Two light return springs pull a lifting plate down onto its support. Each end needs something to hook into, and I'd like one part for all four places, so 80 a year.

Every place is a flat plastic face with an M4 thread; the cap screw's head is 7 mm across and 4 mm high. Measured from that face and the screw's axis, the spring's hook lies 5.3 mm to one side. On the lifting plate it is 11 mm up, on the fixed part below 6 mm up. At some places it is on the left, at others on the right.

The spring is 6 mm across, of 0.7 mm wire, and runs at right angles to that sideways offset, sloping up or down. It pulls with about 8.5 N at most and moves with every lift. The clips get splashed and wiped.

One part for left and right, high and low, means a symmetrical one: a small channel with two ears, each with a 2 mm eye at 6 mm and another at 11 mm. The ears' middles stand 10.6 mm apart, which puts the hook 5.3 mm to either side. Between them 9.8 mm is free for the 7 mm screw head.

I cut it from 0.76 mm stainless 304 by laser and form both ears over a mandrel with 0.8 mm inside radius. It needs no die and no plating.

Thin sheet is enough because the spring pulls in the plane of the ear. With 8.5 N at 11 mm, the moment at the ear's foot is 94 N mm. The ear is 7.5 mm wide, so 0.76 x 7.5² / 6 = 7.1 mm³ and the stress is 13 MPa.

The ears are 13.5 mm high, leaving 1.5 mm of metal over the upper eye, and their corners are rounded.

CAD program (build123d, mm):

```python
"""Spring clip."""

from build123d import *

CLEAR = {3: 3.4, 4: 4.5, 5: 5.5}  # ISO 273 clearance holes
CLIP_T, CLIP_BEND_R, CLIP_W, CLIP_SPAN, CLIP_EYE_D, CLIP_CORNER = 0.76, 0.8, 7.5, 10.6, 2, 1.5
CLIP_H, UPPER_EYE_H, LOWER_EYE_H = 13.5, 11, 6  # the eyes that are used on the lifting plate and on the fixed part below

width = CLIP_SPAN + CLIP_T
with BuildPart() as clip:
    with BuildSketch(Plane.YZ):
        RectangleRounded(width, 3 * CLIP_H, CLIP_BEND_R + CLIP_T, align=(Align.CENTER, Align.MIN))
        with Locations((0, CLIP_T)):
            RectangleRounded(width - 2 * CLIP_T, 3 * CLIP_H, CLIP_BEND_R, align=(Align.CENTER, Align.MIN), mode=Mode.SUBTRACT)
        Rectangle(width, 2 * CLIP_H, mode=Mode.INTERSECT)
    extrude(amount=CLIP_W / 2, both=True)
    fillet(clip.edges().filter_by(Axis.Y).group_by(Axis.Z)[-1], CLIP_CORNER)
    Hole(CLEAR[4] / 2)
    with Locations((0, 0, UPPER_EYE_H), (0, 0, LOWER_EYE_H)):
        Cylinder(CLIP_EYE_D / 2, width, rotation=(90, 0, 0), mode=Mode.SUBTRACT)

result = clip.part
```
